- Purpose: top of the rotating bell of a drone's motor. It joins the magnet ring, the shaft and the propeller's post, and should draw cooling air through the windings.
- Datum: the motor's mounting face on its axis; z up.
- Shaft: 15.04 mm seat from z 41 to 50, then a head of 24 mm up to z 51.9.
- Upper bearing: inner ring 20.4 mm across, top at z 40.
- Steel ring with the magnets: radius 68.5 to 71.5, top at z 45.5.
- Propeller post: flat foot 60 x 30 on z 52, with M6 screws at x ±22, y ±7.5.
- Fixed parts below: bearing tube to radius 20 and z 40; windings from radius 51 to 62, up to z 42.
- Loads: 465 N of lift and 40 N m, at up to 2,100 rpm.
- Wet, dirty air. Yearly need: 4,000.

The cap can be its own fan. Under a 3 mm disc I put twelve radial ribs, 5 mm deep, which stop 2 mm above the windings. Twelve posts at the rim go down into the steel ring. Between the posts a slot 3.5 mm high stays open above the ring, and the ribs throw the air out there.

The posts are bonded inside the ring over 5.5 mm of height. At radius 68.5, 40 N m is 584 N, spread over about 680 mm2 of glue: 0.9 MPa.

The disc is too thin for the propeller's screws, so two pads under it give the M6 threads 10.5 mm, and end 1.5 mm above the bearing tube. A central hub is pressed on the shaft and rests on the bearing's inner ring. Lift passes into the shaft through its head, which sits in a recess on top. Everything stands on one side of the disc, which suits a forging in 6061-T6; turning then trues the seats.

CAD program (build123d, mm):

```python
"""Bell cap."""

import functools
import math
from build123d import *

FORGE_DRAFT = 3
STOCK = 1
BELL_R = 71.5
BELL_TOP = 52
FLUX_WALL = 3
FLUX_TOP = 45.5
STATOR_R = 64.5
MOTOR_BEARING = (15, 32, 9)
BEARING_Z = (11, 31)
SHAFT_D = 15
SHAFT_HEAD_D = 24
CAP_T, CAP_RIBS, CAP_POST_Z, CAP_PAD_Z, POST_BOLTS = 3, 12, 40, 41.5, (22, 7.5)


def sin(degrees):
    return math.sin(math.radians(degrees))


def tan(degrees):
    return math.tan(math.radians(degrees))


def four(x, y):
    return [(x, y), (-x, y), (-x, -y), (x, -y)]


def outline(corners, plane=Plane.XY):
    """A face through corners (u, v) or (u, v, radius)."""
    edges, ends = [], []
    for k, corner in enumerate(corners):
        before, here, after = (Vector(c[0], c[1]) for c in (corners[k - 1], corner, corners[(k + 1) % len(corners)]))
        if len(corner) < 3 or not corner[2]:
            ends.append((here, here))
            continue
        a, b = (before - here).normalized(), (after - here).normalized()
        half = a.get_angle(b) / 2
        ends.append((here + a * (corner[2] / tan(half)), here + b * (corner[2] / tan(half))))
        edges.append(Edge.make_three_point_arc(ends[-1][0], here + (a + b).normalized() * (corner[2] / sin(half) - corner[2]), ends[-1][1]))
    edges += [Edge.make_line(p[1], q[0]) for p, q in zip(ends, ends[1:] + ends[:1]) if (p[1] - q[0]).length > 1e-6]
    face = Face(Wire.combine(edges)[0])
    return (face if face.normal_at().Z > 0 else -face).moved(plane.location)


def oblong(u0, u1, v0, v1, r=0, plane=Plane.XY):
    return outline([(u0, v0, r), (u1, v0, r), (u1, v1, r), (u0, v1, r)], plane)


def level(z):
    return Plane.XY.offset(z)


def turned(profile, axis=Axis.Z, mode=Mode.ADD):
    """Revolves a profile of (radius, place along the axis)."""
    face = outline(profile, Plane.XZ) if axis == Axis.Z else outline([(p[1], p[0], *p[2:]) for p in profile])
    return revolve(face, axis, mode=mode)


def bosses(plane, spots, d, height, taper=0, mode=Mode.ADD):
    """Round bosses or flat-bottomed holes from a plane; they narrow by taper as they leave it."""
    way = plane.z_dir * math.copysign(1, height)
    seats = [Plane(plane.from_local_coords(spot), z_dir=way) for spot in spots]
    add([Solid.make_cone(d / 2, d / 2 - abs(height) * tan(taper), abs(height), seat) if taper else Solid.make_cylinder(d / 2, abs(height), seat) for seat in seats], mode=mode)


def holes(plane, spots, d, depth):
    bosses(plane, spots, d, depth, mode=Mode.SUBTRACT)


FLUX_R = BELL_R - FLUX_WALL
CAP_NOSE_Z = BEARING_Z[1] + MOTOR_BEARING[2]


@functools.cache
def cap_forging():
    """The bell's cap: the ribs under it pump air out between their posts."""
    under = BELL_TOP - CAP_T
    with BuildPart() as forging:
        turned([(SHAFT_D / 2 - STOCK - 0.7, CAP_NOSE_Z - STOCK), (12, CAP_NOSE_Z - STOCK), (12.6, under), (BELL_R + STOCK, under), (BELL_R + STOCK + 0.2, BELL_TOP + STOCK),
                (SHAFT_D / 2 - STOCK, BELL_TOP + STOCK)])
        rib = Solid.extrude_taper(-oblong(36, BELL_R - 4, -1.7, 1.7, plane=level(under)), (0, 0, -5), 5)
        post = Solid.extrude_taper(-oblong(STATOR_R + 0.8, BELL_R + 0.6, -5.5, 5.5, 1.5, level(under)), (0, 0, CAP_POST_Z - under), FORGE_DRAFT)
        add([part.rotate(Axis.Z, 360 * k / CAP_RIBS) for k in range(CAP_RIBS) for part in (rib, post)])
        for s in (1, -1):
            extrude(outline([(s * x, y, 4) for x, y in ((8, -7), (POST_BOLTS[0] - 4, -14), (POST_BOLTS[0] + 6.5, -14), (POST_BOLTS[0] + 6.5, 14), (POST_BOLTS[0] - 4, 14), (8, 7))], level(under)),
                    CAP_PAD_Z - under, taper=FORGE_DRAFT)
    return forging.part


with BuildPart() as cap:
    add(cap_forging())
    turned([(SHAFT_D / 2, CAP_NOSE_Z), (10, CAP_NOSE_Z), (10, CAP_NOSE_Z + 1), (30, CAP_NOSE_Z + 1), (30, CAP_POST_Z - 1), (FLUX_R - 0.03, CAP_POST_Z - 1), (FLUX_R - 0.03, FLUX_TOP),
            (BELL_R, FLUX_TOP), (BELL_R, BELL_TOP - 0.8), (BELL_R - 0.8, BELL_TOP), (SHAFT_HEAD_D / 2 + 0.1, BELL_TOP), (SHAFT_HEAD_D / 2 + 0.1, BELL_TOP - 2),
            (SHAFT_D / 2, BELL_TOP - 2)], mode=Mode.INTERSECT)
    holes(level(BELL_TOP), four(*POST_BOLTS), 6, CAP_PAD_Z - BELL_TOP)

result = cap.part
```
